Sideways guide for a telescopic mast: an inner column slides 3.5 m up and down in a fixed aluminium column at 0.59 m/s, dry. Your part is fixed to the inner column's outer face, which is the datum y = 0; x runs along that face.

- The fixed column's web faces you at y 33.
- A lip of the fixed column lies at y 16 to 21. It reaches from the pocket's side wall at x 50 in to x 35.
- A pinion turns as far as x -17. Its bearing's flange reaches x -1, up to y 15, and a buffer's lug reaches x -7, up to y 28.
- The inner column's wall is 12 mm of aluminium 6061-T6. A carriage runs behind it, so no screw may come through.
- Along the mast there are 645 mm for two of these guides.

The part must keep the inner column from moving either toward the web or away from it. Worst load: 1.5 kN either way. Play should be about 0.3 mm a side, though the extruded pocket varies. 1,200 a year.

It has to bear in both directions, and the lip offers a surface for the second one. So the section is an L: the back slides on the web, and a tongue reaches behind the lip. Both have 0.3 mm of play, and the back is faced to suit the measured pocket.

Acetal runs dry on aluminium and machines cleanly from bar. Each shoe is 200 long. The tongue bears on 13.5 × 200 mm of lip, so 1.5 kN presses with 0.56 MPa. The tongue is 11.7 thick.

Acetal creeps under a screw head and the screw would slacken. Each of the two M8 screws therefore seats on a 19 mm steel sleeve, and the plastic under the head is 0.2 shorter, which lets the shoe float. The lip pulls at x 35, outside the screws at x 17, so the shoe tips on its edge at x 0.5: 0.2 at the heads' rims, 23 from that edge, becomes 0.2 × 34.5 / 23 = 0.3 at the lip, 34.5 from it. That float is all the play away from the web, so the tongue's face lies on the lip, at y 21. A gap of 0.3 there would bring the play to 0.6, twice what is asked, and with the plastic 0.3 shorter to 0.75. The sleeve, 10 outside and 8.2 inside, stands on only 25.7 mm² of the inner column. The usual 25 N m for an M8 would press there with about 600 MPa and crush the aluminium, so the screws are set with 8 N m and thread locker: 5 kN, or 195 MPa. The heads lie in 14 mm counterbores, nearly 6 mm below the sliding face. The shoe is milled from both sides.

The model, in CadQuery:

```python
"""Mast shoe. The inner column's outer face, the brief's y 0, lies at y 381 here, and the brief's x 0 at x 245; z runs along the mast from the shoe's middle."""

import cadquery as cq

POCKET_X = (145, 295)
WEB_Y = (414, 428)
GUIDE_LIP_X, GUIDE_LIP_Y = 280, (397, 402)
INNER_Y = (337, 381)
PAD_PLAY = 0.3
SHOE_X = (245.5, GUIDE_LIP_X - 2, POCKET_X[1] - 1.5)
SHOE_L = 200
SHOE_SCREW_X = 262

SHOE_SCREWS = [(SHOE_SCREW_X, INNER_Y[1] + 19, z) for z in (-70, 70)]  # set with 8 N m, so that the sleeves don't crush the column

(x0, neck, x1), back, tongue = SHOE_X, WEB_Y[0] - PAD_PLAY, GUIDE_LIP_Y[1]  # the tongue's play is the shoe's float under the screw heads
part = (
    cq.Workplane("XY")
    .polyline([(x0, INNER_Y[1]), (neck, INNER_Y[1]), (neck, tongue), (x1, tongue), (x1, back), (x0, back)])
    .close()
    .extrude(SHOE_L / 2, both=True)
)
for x, y, z in SHOE_SCREWS:
    part = (
        part.copyWorkplane(cq.Workplane("ZX", origin=(x, back, z)))
        .cboreHole(10.2, 14, back - (y - 0.2))
    )

result = part
```
